Three folding legs hang from a collar that slides on a stand's column. This part is the collar's core.

1. The column is a chromed tube, 22.2 mm outside. The collar must slide on it by hand over 98 mm.
2. Three formed steel segments, 22 mm high and 120 degrees each, are spot-welded round it. Their inside diameter is 25.4 mm. Their ears are joined to one another only through loose leg rivets.
3. Halfway round one segment, at mid-height, an M5 thumb screw passes through a nut, welded to the segment's outside, to press on the column. It pushes with about 500 N, which must not spread the segments.
4. The collar rests on a flat sleeve, 29 mm outside and 22.3 mm inside.
5. Indoor use with sweaty hands; 10,000 a year.

The segments cannot hold the screw's thrust between them, because their joints have play. A closed ring inside them can: it ties all three together as a hoop.

It is sawn from mild steel tube, 25.4 mm outside with a 1.4 mm wall, which spot-welds readily to the steel segments. The outside fits their bend. The bore is 22.6 mm, so the ring has 0.4 mm of play on the column and slides by hand.

At 22 mm it is as high as the segments. The whole height is there for welds, and the lower edge sits flat on the sleeve.

One 7 mm hole at mid-height lets the M5 screw through with 1 mm to spare all round, so a small error in welding position does not bind it. The ring is tumbled to take off the saw burr, and chromed after welding.

CAD program (CadQuery, mm):

```python
"""Collar ring. The three segments are welded round it; it takes the lock screw's thrust as a hoop."""

import cadquery as cq

WELD_NUT_PILOT = 7
COLLAR_H = 22
RING_D, RING_WALL = 25.4, 1.4

blank = (
    cq.Workplane("XY", origin=(0, 0, -COLLAR_H / 2))
    .circle(RING_D / 2)
    .circle(RING_D / 2 - RING_WALL)
    .extrude(COLLAR_H)
)

# clears the lock screw; as wide as the segment's hole for the weld nut's pilot, which ends short of this ring
pilot = (
    cq.Workplane("YZ", origin=(RING_D / 2, 0, 0))
    .circle(WELD_NUT_PILOT / 2)
    .extrude(-5)
    .rotate((0, 0, 0), (0, 0, 1), 60)
)

result = blank.cut(pilot)
```
